- Places a small encoder board under a turning code disc, inside a motor's tubular housing.
- Datum: a shoulder in the housing, facing the open end. The bore in front of it is 20 mm, the bore behind it 19 mm.
- Keyway: a round groove of 3 mm, centred 9 mm from the axis.
- Disc: 14 mm across, its read face 0.3 mm behind the shoulder. The board's face must stand 1.5 mm from it, with an open view between.
- Board: 19.6 mm across, 1 mm thick, with a rough edge that can't locate. It has 1 mm holes at radius 8.4 mm, 80° to each side of the keyway.
- Opposite the keyway, leads need a 6 mm round passage centred 10 mm from the axis.
- No load beyond the plugging of a connector.
- 600 a year.

The reading gap sets the thickness: 1.5 mm less the 0.3 mm behind the shoulder gives a 1.2 mm ring, which seats on the shoulder.

Its rim of 19.97 mm centres it in the housing's bore. A round lug of 2.85 mm in the keyway clocks it, with 0.5 mm radii at its roots, which a 1 mm cutter leaves. They clear the two edges where the keyway meets the bore by 0.008 mm. Radii of 1.1 mm would overlap these edges by 0.016 mm each, more than the rim's play can take up, and the ring wouldn't go in.

The board's edge can't locate, so its drilled holes do. Two pegs of 0.96 mm stand on the ring and enter them with 0.04 mm of play. They are 0.9 mm high and stay below the board's far face.

The 15.4 mm opening is wider than the disc, so nothing hides it. The lead passage cuts right through the ring and leaves it C-shaped. That is acceptable, because it is bonded into the bore and carries almost nothing.

Ring, lug and pegs are milled from one piece of aluminium, so board and housing are tied together without loose pins.

The part in CadQuery (millimetres):

```python
"""Encoder mount. Its rim centres it in the motor housing and its lug clocks it. Two pegs place the encoder board by drilled holes, within 0.06.
z = 0 is the face that the board lies on. The housing's shoulder is at z = 1.2, its open end towards -z and its keyway at +x."""

import math
import cadquery as cq

bond = 0.03                           # play of a bonded seat, taken off the shaft
fine_pitch = 0.5                      # of the thread at the housing's open end, whose core is the 20 mm bore
fork_thread = 20.5
encoder_notch_d = 6
encoder_notch_at = -10
mount_bore, mount_t, keyway_d, keyway_at, lug_play, lug_root = 15.4, 1.2, 3, 9, 0.15, 0.5      # the root radii must clear the keyway's edges
peg_hole, peg_play, peg_h, peg_r, peg_angle = 1, 0.04, 0.9, 8.4, 80


def spot(r, angle):
    return r * math.cos(math.radians(angle)), r * math.sin(math.radians(angle))


def core(thread):
    return thread - fine_pitch


def disc(d, x=0):
    return cq.Workplane("XY").center(x, 0).circle(d / 2).extrude(mount_t)


pegs = [spot(peg_r, s * peg_angle) for s in (-1, 1)]

mount = (
    disc(core(fork_thread) - bond)
    .union(disc(keyway_d - lug_play, keyway_at))
    .edges("|Z")
    .filter(lambda e: abs(e.Center().y) > lug_play)
    .fillet(lug_root)
    .cut(disc(mount_bore))
    .cut(disc(encoder_notch_d, encoder_notch_at))
    .union(cq.Workplane("XY").pushPoints(pegs).circle((peg_hole - peg_play) / 2).extrude(-peg_h))
)

result = mount
```
